- In a plunger limit switch, an inner plunger slides inside an outer one. This part keeps it from being pushed out by its spring.
- Datum: the lower end of the outer plunger's skirt, 7 mm outside. The skirt has a bore of 5.5 from 0 to 3.6 deep, then a shoulder down to 5.
- Inner plunger: stem 3.0, which passes through this part and slides 3.3 mm; head 4.8, whose underside rests at 3.6 deep.
- The spring presses the head down with 4.9 N at rest. The head lifts off and lands again in each of 10 million operations.
- The skirt's end lands on a steel stop with up to 60 N. Nothing may project past it.
- Coolant and oil, −10 to +80 °C.
- Quantity: 100,000 a year.

A plain ring pressed into the skirt does this job without a thread or a groove in a wall only 0.75 mm thick. It is brass, turned, knurled and parted off from bar in one set-up; brass cuts freely and gives way before the steel skirt does.

The ring is 5.54 outside for the 5.5 bore, so it holds by 0.04 of interference. A 0.2 chamfer on the leading edge starts it straight. It is 3 long and goes in up to the shoulder, which leaves its lower face 0.6 inside the skirt's end, clear of the 60 N stop.

The 3.2 bore gives the stem 0.1 all round. The head then overlaps the ring by 0.8 on every side, and the spring loads that face with only 4.9 / 10 mm² = 0.5 MPa.

The model, in FreeCAD:

```python
"""Retainer. Origin in the middle of its lower face, 0.6 inside the skirt's end; +Z points into the skirt."""

import FreeCAD as App
import Part
from FreeCAD import Vector

LEAD_IN = 0.2
RETAINER_D = 5.5
RETAINER_BORE = 3.2
RETAINER_H = 3
TIGHT = 0.04


def ring(outer, bore, height):
    body = Part.makeCylinder(outer / 2, height)
    return body.cut(Part.makeCylinder(bore / 2, height))


retainer = ring(RETAINER_D + TIGHT, RETAINER_BORE, RETAINER_H)
top_outer = [
    e
    for e in retainer.Edges
    if isinstance(e.Curve, Part.Circle)
    and abs(e.Curve.Center.z - RETAINER_H) < 1e-6
    and abs(e.Curve.Radius - (RETAINER_D + TIGHT) / 2) < 1e-6
]
retainer = retainer.makeChamfer(LEAD_IN, top_outer)

result = retainer
Part.show(result)
```
